This part is the centre of a soft, water-driven swimming robot. It passes water from one tube to six arms and carries the whole body. Heights are from its flat underside, radii from its upright axis.

- Arms: one every 60°, butting at radius 21 mm. End section 20 mm wide, 18 mm high at the sides, 20.5 mm over an 11 mm crown.
- Each arm has a tenon reaching 7 mm inward, 11 mm wide, from 3 to 12 mm high. A water channel runs along its underside, 5 mm wide and 4.5 mm high.
- A separate floor closes the underside. Under each arm it has a strip 11 mm wide and 2.5 mm high, starting at the axis.
- Tube: on the axis, from above, 4.8 mm outside, 3.2 mm bore. It sits on a straight coupler with a 6 × 2 mm collar and 3.9 mm barbs, 8.5 mm long each way.
- Arms and floor are Shore 10A silicone, joined with 0.5 mm of paste a side.
- Water from a pump with its relief at 0.25 bar; 2 N hanging from the tube.
- Air must be able to leave by the tube.
- 5 a year.

The hub has to bond to silicone arms and floor, so I mould it in the same 10A silicone. It is open underneath, and the core that forms the inside pulls out that way.

The middle is a chamber 18 mm across. Its roof is a 45° cone that leads air up to the tube and leaves more than 5 mm of rubber above it. Six galleries run out from it to the arms. Each tenon gets a mortise 7.5 mm long, 12 mm wide and 9.5 mm high, which leaves 4.5 mm of rubber between it and the chamber.

The inlet cone stands 25.5 mm above the crown, which is the lower barb (8.5), the collar (2) and 15 mm of tube. The socket is 4.0 mm, so it grips the 4.8 mm tube, and a groove holds the collar. At the top it opens into a well 8 mm wide and 7 mm deep for adhesive, which takes most of the hanging load.

CAD program (build123d, mm):

```python
"""Hub. The hollow hub; its origin is the middle of the underside."""

import math
from build123d import *

ARMS = 6
HEIGHT = 46
EDGE_R = 1
WIDTH = 20
BLOCK_H = 20.5
SHOULDER_H = 18
SHOULDER_R = 2
CROWN_W = 11
RIB_R, RIB_H = 1.5, 0.15  # the low ribs round the cone
FLOOR = 3
CROTCH_R = 2
CONE_BASE_D, CONE_TOP_D = 19, 10
CONE_RIBS, CONE_RIB_PITCH = 3, 3
PLENUM_D, PLENUM_EAVES_H = 18, 13
GALLERY_BASE, GALLERY_TOP, GALLERY_H = 5, 2.5, 4.5  # from the plenum to each arm
JOINT_R = 21  # where an arm butts against the hub
TENON_L, TENON_H = 7, 9  # an arm into the hub
SKIRT = 4  # the foot of a side wall, beside the floor's strip
GLUE_GAP = 0.5  # a side
TUBE_D, TUBE_BORE = 4.8, 3.2
INLET_DEPTH = 17
INLET_GRIP = 0.8  # the socket is so much smaller than the tube
COLLAR_D, COLLAR_T = 6, 2
WELL_D, WELL_DEPTH = 8, 7  # for the sealant
REBATE_W = WIDTH - 2 * SKIRT
INLET_SEAT = HEIGHT - INLET_DEPTH
ON_FLOOR = (Align.CENTER, Align.CENTER, Align.MIN)
FROM_END = (Align.MIN, Align.CENTER, Align.MIN)


def radius_of(shape):
    """How far its middle lies from the robot's axis."""
    return math.hypot(shape.center().X, shape.center().Y)


def trapezium(base, top, height):
    with BuildSketch() as sketch:
        Polygon((-base / 2, 0), (base / 2, 0), (top / 2, height), (-top / 2, height), align=None)
    return sketch.sketch


def block(length, foot=0, camber=0):
    """A block along +x with a crown and sloping shoulders, from the height foot upward."""
    with BuildPart() as part:
        with BuildSketch(Plane.YZ) as section:
            with BuildLine():
                half = [(WIDTH / 2, foot), (WIDTH / 2, SHOULDER_H), (CROWN_W / 2, BLOCK_H - camber)]
                sides = Polyline(*[(-y, z) for y, z in reversed(half)], *half)
                if camber:
                    ThreePointArc(sides @ 1, (0, BLOCK_H), sides @ 0)
                else:
                    Line(sides @ 1, sides @ 0)
            make_face()
            fillet(section.vertices().group_by(Axis.Y)[1], SHOULDER_R)
        extrude(amount=length)
    return part.part


def gallery(start, end):
    """The water's way over the floor, along +x."""
    with BuildPart() as part:
        with BuildSketch(Plane.YZ.offset(start)):
            with Locations((0, FLOOR)):
                add(trapezium(GALLERY_BASE, GALLERY_TOP, GALLERY_H))
        extrude(amount=end - start)
    return part.part


def hub_skin():
    """The six-sided middle of the star, with the inlet cone."""
    cone_h = HEIGHT - BLOCK_H
    with BuildPart() as part:
        with PolarLocations(0, ARMS):
            add(block(JOINT_R))
        fillet(part.edges().filter_by(Axis.Z).sort_by(radius_of)[:ARMS], CROTCH_R)
        with Locations((0, 0, BLOCK_H)):
            Cone(CONE_BASE_D / 2, CONE_TOP_D / 2, cone_h, align=ON_FLOOR)
        fillet(part.edges(Select.LAST).filter_by(GeomType.CIRCLE).sort_by(SortBy.RADIUS)[-1], EDGE_R)
        for rise in [(k + 1) * CONE_RIB_PITCH for k in range(CONE_RIBS)]:
            cone_r = (CONE_BASE_D - (CONE_BASE_D - CONE_TOP_D) * rise / cone_h) / 2
            with Locations((0, 0, BLOCK_H + rise)):
                Torus(cone_r + RIB_H - RIB_R, RIB_R)
    return part.part


def hub_inlet():
    """The tube's socket, with a well for the sealant and a groove for the barb's collar."""
    socket_r = (TUBE_D - INLET_GRIP) / 2
    with BuildPart() as part:
        with BuildSketch(Plane.XZ):
            Polygon((0, INLET_SEAT), (socket_r, INLET_SEAT), (socket_r, HEIGHT - WELL_DEPTH),
                    (WELL_D / 2, HEIGHT), (0, HEIGHT), align=None)
        revolve(axis=Axis.Z)
        with Locations((0, 0, INLET_SEAT)):
            Cylinder(COLLAR_D / 2, COLLAR_T, align=ON_FLOOR)
    return part.part


def hub_hollow():
    """All that opens downward: the plenum, and for each arm the floor's rebate, a gallery and the tenon's mortise."""
    bore_r = TUBE_BORE / 2
    roof_top = PLENUM_EAVES_H + PLENUM_D / 2 - bore_r
    mortise_l = TENON_L + GLUE_GAP
    with BuildPart() as branch:
        Box(JOINT_R, REBATE_W, FLOOR, align=FROM_END)
        with Locations((JOINT_R - mortise_l, 0, FLOOR)):
            Box(mortise_l, REBATE_W, TENON_H + GLUE_GAP, align=FROM_END)
        add(gallery(0, JOINT_R))
    with BuildPart() as part:
        with BuildSketch(Plane.XZ):
            Polygon((0, FLOOR), (PLENUM_D / 2, FLOOR), (PLENUM_D / 2, PLENUM_EAVES_H), (bore_r, roof_top),
                    (bore_r, INLET_SEAT), (0, INLET_SEAT), align=None)
        revolve(axis=Axis.Z)
        with PolarLocations(0, ARMS):
            add(branch.part)
    return part.part


with BuildPart() as part:
    add(hub_skin())
    add(hub_hollow(), mode=Mode.SUBTRACT)
    add(hub_inlet(), mode=Mode.SUBTRACT)

result = part.part
```
